Operators drop a plastic housing into a nest every minute or so, often askew. Twelve blocks round it bring it into place, and there are two nests a machine: 4,800 blocks a year. The next housing model will need other blocks.

The housing is 22 mm high, weighs 340 g and has upright sides. Datum is the nest's plate and the housing's side in its true position. Two M4 screws come up through the 8 mm plate, 24 mm apart and 7.2 mm behind that side; they are 16 mm long.

Neighbouring blocks have a pitch of 66 mm at the closest. Behind the housing's side you have 32 mm. A screwdriver's nozzle passes 27 mm above the plate. The housing mustn't be marked, and must lift out by hand without jamming.

Two things pull against each other: a close fit and easy loading. I split the face by height. The lowest 5 mm are upright and locate the housing, 0.2 mm off its side. Above that the face leans back by 15 degrees, which opens the mouth by 3.5 mm at the top. A tilted housing slides down, and can tilt again on its way out.

The block is 56 mm long, so that it guides a side without leaving a dent, and 18 mm high. The housing stands 4 mm above it, for the fingers. Behind a 12 mm wall it steps down to 9 mm.

Acetal is slippery and softer than a metal edge, and takes M4 threads. They run right through the wall, and the screws bite over 8 mm.

4,800 a year might tempt one to mould it, but the tool would last one housing model, and such thick walls sink. Milling follows a change at once.

The part in build123d (millimetres):

```python
"""Locating block. The low land on y = 0 locates the workpiece; the taper above it lets one in and out askew."""

import math
from build123d import *

PITCH = {3: 0.5, 4: 0.7, 5: 0.8, 6: 1, 8: 1.25}
TAP_DRILL = {3: 2.5, 4: 3.3, 5: 4.2, 6: 5, 8: 6.8}


def grid(first, second):
    return [(a, b) for a in first for b in second]


def both(size, middle=0):
    return (middle - size, middle + size)


LOCATOR, LOCATOR_WALL, LOCATOR_STEP, LOCATOR_PITCH, LOCATOR_SCREW_IN = (56, 24, 18), 12, 9, 24, 7
LOCATOR_LAND = 5
LOCATOR_TAPER = 15
ADD, CUT = Mode.ADD, Mode.SUBTRACT
HIGH = (Align.CENTER, Align.CENTER, Align.MAX)


def top(z, points):
    return [Pos(x, y, z) for x, y in points]


def block(x, y, z, mode=ADD):
    with Locations((sum(x) / 2, sum(y) / 2, sum(z) / 2)):
        Box(*(abs(b - a) for a, b in (x, y, z)), mode=mode)


def drilled(places, d, depth):
    with Locations(*places):
        Cylinder(d / 2, depth, align=HIGH, mode=CUT)


def tapped(places, m, depth, blind=True):
    drilled(places, m, depth)
    if blind:
        drilled(places, TAP_DRILL[m], depth + 3 * PITCH[m])


def rounded(places, size, r, depth, mode=CUT):
    """A rectangle with round corners: a pocket into the face, or a pad on it."""
    with BuildSketch() as outline:
        RectangleRounded(*size, r) if 2 * r < min(size) else SlotOverall(max(size), min(size), rotation=90 * (size[1] > size[0]))
    with Locations(*places):
        add(Solid.extrude(outline.sketch.face(), (0, 0, -depth if mode == CUT else depth)), mode=mode)


def outline(points, plane=Plane.XY, radii=None):
    """A closed outline; radii rounds the corners that it lists by number."""
    with BuildSketch(plane) as sketch:
        Polygon(*points, align=None)
        for k, r in (radii or {}).items():
            fillet(sketch.vertices().sort_by_distance((*points[k], 0))[0], r)
    return sketch.sketch


LOCATOR_LEAN = (LOCATOR[2] - LOCATOR_LAND) * math.tan(math.radians(LOCATOR_TAPER))

length, width, height = LOCATOR
with BuildPart() as locator:
    rounded(top(0, [(0, width / 2)]), (length, width), 2, height, ADD)
    block(both(length / 2), (LOCATOR_WALL, width), (LOCATOR_STEP, height), CUT)
    extrude(outline([(0, LOCATOR_LAND), (LOCATOR_LEAN, height), (0, height)], Plane.YZ), amount=length / 2, both=True, mode=CUT)
    tapped(top(height, grid(both(LOCATOR_PITCH / 2), [LOCATOR_SCREW_IN])), 4, height, False)

result = locator.part
```
